This is the front half of the round cover on a hotel robot's base. Heights are from the floor, other distances from the robot's vertical axis.

- It meets the rear half at the sides, flush. The outline there has a radius of 250 at height 70 and 246 at 285, then draws in to the neck.
- A scanner looks out above height 329 in front.
- Four brackets face forward, 96 ahead of the axis: at 216 either side at height 100, and at 204 either side at height 290. Screws come from behind.
- A rubber bumper with a ribbon switch is bonded round the lower 18 mm. Its lead enters at the front, at height 81.
- The chassis plate's edge, radius 240, lies at heights 81 to 86 and can take knocks.
- It comes off forward for service.
- The shop works sheet metal; mouldings are bought, from tools without slides.
- 2,000 a year.

No screw should show, and the cover must pull straight off, so everything lines up fore and aft: the mould's opening, the bosses and the way off the robot.

It is ABS, injection moulded in white with a 3 mm wall. Four bosses run back from the wall to the brackets. They are 8 mm at the tip, widen toward the wall for draft, and have 3.6 holes for 4.2 tapping screws.

Screws alone would let the side edges stand out of line with the rear half. On each side two tongues reach 4 mm past the seam behind the outer half of the wall, and the gaps between them receive tongues from the other half. The visible seam is 0.6.

A knock on the bumper would bend the lower edge. Two small pins, 30 either side of the middle, end about 0.4 short of the chassis plate and pass the blow to it.

The sprue sits behind the bumper and is drilled out at 5 mm for the switch's lead, so no gate mark shows.

The model, in OpenSCAD:

```openscad
// Skirt.

$fn = 96;
eps = 0.01;

WALL = 3;  // the large moulded covers
SEAM = 0.6;  // between fixed covers
DRAFT = 1;
SIDES = [1, -1];  // the robot faces -y, so its left is +x
BASE_R = 250;
SKIRT_Z = 70;  // lower edge
SHOULDER_R = 246;
SHOULDER_Z = 285;
NECK_R = 238.5;
SLOT_Z0 = 329;  // lidar slot
SLOT_Z1 = 352;
RAMP_Y0 = 10;  // the slot fades out toward the rear
RAMP_Y1 = 70;
LAP = 4;  // the skirt's rear half is the battery hatch; teeth key the halves together at the sides
LAP_ZS = [80, 140, 200, 260, 320];
PAN_Z = 81;
PAN_T = 5;
PAN_TOP = PAN_Z + PAN_T;
BRACKET_XS = [216, 204];
BRACKET_Y = -96;
BRACKET_H = 14;
BASE_DECK_Z = 304;

BUMPER_LEAD = [0, SKIRT_Z + 11];
BUMPER_LEAD_D = 5;
SCREW_ZS = [PAN_TOP + BRACKET_H, BASE_DECK_Z - BRACKET_H];
SKIRT_SCREWS = [for (i = [0, 1]) for (s = SIDES) [s * BRACKET_XS[i], SCREW_ZS[i]]];
SKIRT_RESTS = [for (s = SIDES) [s * 30, PAN_Z + 3]];  // they back the bumper on the pan's edge
SKIRT_REST_Y = -238.7;

// Round bosses from y = a forward to y = b, d across at a and wider toward b by the draft.
// The points are [x, z].
module rods(d, a, b, points, draft = 0) {
    for (p = points)
        translate([p[0], a, p[1]])
            rotate([90, 0, 0])
                cylinder(h = a - b, r1 = d / 2, r2 = d / 2 + (a - b) * tan(draft));
}

module slab(xs, ys, zs) {
    translate([xs[0], ys[0], zs[0]])
        cube([xs[1] - xs[0], ys[1] - ys[0], zs[1] - zs[0]]);
}

// The base, solid; drop extends it below the lower edge.
module bell(inset = 0, drop = 0) {
    top = SLOT_Z1 - SEAM;
    run = BASE_R - SHOULDER_R;
    rise = SHOULDER_Z - SKIRT_Z;
    dx = NECK_R - SHOULDER_R;
    dz = top - SHOULDER_Z;

    // the shoulder's arc runs on from the wall without a kink
    a0 = atan2(run, rise);
    r = -(dx * dx + dz * dz) / (2 * (dx * cos(a0) + dz * sin(a0)));
    cx = SHOULDER_R - r * cos(a0);
    cz = SHOULDER_Z - r * sin(a0);
    a1 = atan2(top - cz, NECK_R - cx);
    steps = 12;

    rotate_extrude($fn = 360)
        polygon(concat(
            [[0, SKIRT_Z - drop], [BASE_R - inset + drop * run / rise, SKIRT_Z - drop]],
            [for (i = [0 : steps])
                let (a = a0 + (a1 - a0) * i / steps)
                [cx - inset + r * cos(a), cz + r * sin(a)]],
            [[0, top]]
        ));
}

module lidar_slot() {
    r = 100;
    slope = atan2(SLOT_Z1 - SLOT_Z0, RAMP_Y1 - RAMP_Y0);
    y = RAMP_Y0 - r * tan(slope / 2);
    top = 3 * SLOT_Z1 - 2 * SLOT_Z0;
    steps = 16;

    rotate([90, 0, 90])
        linear_extrude(600, center = true)
            polygon(concat(
                [[-300, SLOT_Z0]],
                [for (i = [0 : steps])
                    let (a = slope * i / steps)
                    [y + r * sin(a), SLOT_Z0 + r * (1 - cos(a))]],
                [[3 * RAMP_Y1 - 2 * RAMP_Y0, top], [-300, top]]
            ));
}

// The base's wall ahead of the seams. The halves take turns to reach under each other.
module skirt_half() {
    across = [-BASE_R - 5, BASE_R + 5];
    difference() {
        union() {
            intersection() {
                slab(across, [across[0], -SEAM / 2], [0, SLOT_Z1]);
                bell();
            }
            // teeth
            intersection() {
                for (i = [1, 3])
                    slab(across, [-LAP, LAP], [LAP_ZS[i] + SEAM, LAP_ZS[i + 1] - SEAM]);
                bell(WALL / 2 + 0.1);
            }
        }
        // gaps
        intersection() {
            for (i = [0, 2])
                slab(across, [-LAP - SEAM, LAP + SEAM], [LAP_ZS[i], LAP_ZS[i + 1]]);
            bell(WALL / 2);
        }
        bell(WALL, drop = 1);
        lidar_slot();
    }
}

module skirt_moulding() {
    difference() {
        intersection() {
            union() {
                rods(8, BRACKET_Y, -BASE_R, SKIRT_SCREWS, draft = 0.6);
                rods(3.5, SKIRT_REST_Y, -BASE_R, SKIRT_RESTS, draft = DRAFT);
            }
            bell(WALL / 2);
        }
        rods(3.6, BRACKET_Y + eps, -BASE_R, SKIRT_SCREWS, draft = -0.5);
    }
    skirt_half();
}

difference() {
    skirt_moulding();
    rods(BUMPER_LEAD_D, -BASE_R + 6, -BASE_R - 1, [BUMPER_LEAD]);
}
```
